A three-wheeled truck can lean toward a rear corner when it turns or drops a wheel into a joint. I want a catch under each of the two corners.

The chassis floor above it is a 12 mm steel plate whose underside is 55 mm over the concrete. Later on it can be reached only from below. The corner is 440 mm from the line about which the truck tips.

In normal driving the catch must not touch: leave at least 15 mm of air for uneven floors. It should land before the truck leans 4°. The worst case is the whole weight of the tail, 15 kN, while the truck still rolls, so expect it to scrape over joints. Worn ones will be changed on site. The floors are dry. Yearly need: 400.

A 35 mm tall puck leaves 20 mm of air under a plate that is 55 mm up. At 440 mm from the tipping line it lands at a lean of 20 / 440, or 2.6°.

I turn it from C45 bar, 70 mm across, and have it zinc-plated. The lower edge has an 8 mm chamfer, so it can ride over a joint. The flat that remains is a ring of 54 mm outside and 20 mm inside, 1,976 mm². Lying flat, it would put 7.6 MPa on the concrete at 15 kN. But it lands tilted by the truck's lean, so a new pad bears on the outer edge of that ring, presses far harder there and can mark or chip the floor until the edge has worn to the angle. I accept that from a catch that doesn't touch in normal driving.

One M10 cap screw from below holds it to a thread in the floor plate, so a worn pad changes with one key. The edge on which the pad lands is 27 mm off the screw's axis. Scraping there with a friction of about 0.5 drags at it with 7.5 kN and twists it with about 200 N m, which can slacken a plain screw. The screw therefore gets medium thread lock, fresh at each change. The counterbore is 20 mm wide and 16 mm deep. The 10 mm screw head therefore sits 6 mm above the wearing face and is not scraped. Being round, the pad needs no alignment. It takes two set-ups on the lathe.

The part in FreeCAD (millimetres):

```python
"""Anti-tip pad."""

import math
import FreeCAD as App
import Part
from FreeCAD import Vector

CLEAR = {3: 3.4, 4: 4.5, 5: 5.5, 6: 6.6, 8: 9, 10: 11, 12: 13.5, 16: 17.5}
TIP_PAD_H = 35
TIP_PAD_SUNK = 16


def chamfered(profile):
    """A turned profile of corners (r, z), or (r, z, chamfer), with its chamfers written out."""
    points = []
    for k, p in enumerate(profile):
        for q in (profile[k - 1], profile[(k + 1) % len(profile)]) if len(p) == 3 else ():
            step = p[2] / math.dist(p[:2], q[:2])
            points.append((p[0] + (q[0] - p[0]) * step, p[1] + (q[1] - p[1]) * step))
        points += [p] * (len(p) == 2)
    return points


def section(profile):
    """Half of a turned piece's section, to revolve about z."""
    points = [Vector(r, 0, z) for r, z in chamfered(profile)]
    return Part.Face(Part.makePolygon(points + points[:1]))


TIP_PAD = [(10, 0), (35, 0, 8), (35, TIP_PAD_H, 1), (CLEAR[10] / 2, TIP_PAD_H), (CLEAR[10] / 2, TIP_PAD_SUNK), (10, TIP_PAD_SUNK)]


def make_anti_tip_pad():
    return section(TIP_PAD).revolve(Vector(0, 0, 0), Vector(0, 0, 1), 360)


result = make_anti_tip_pad()
Part.show(result)
```
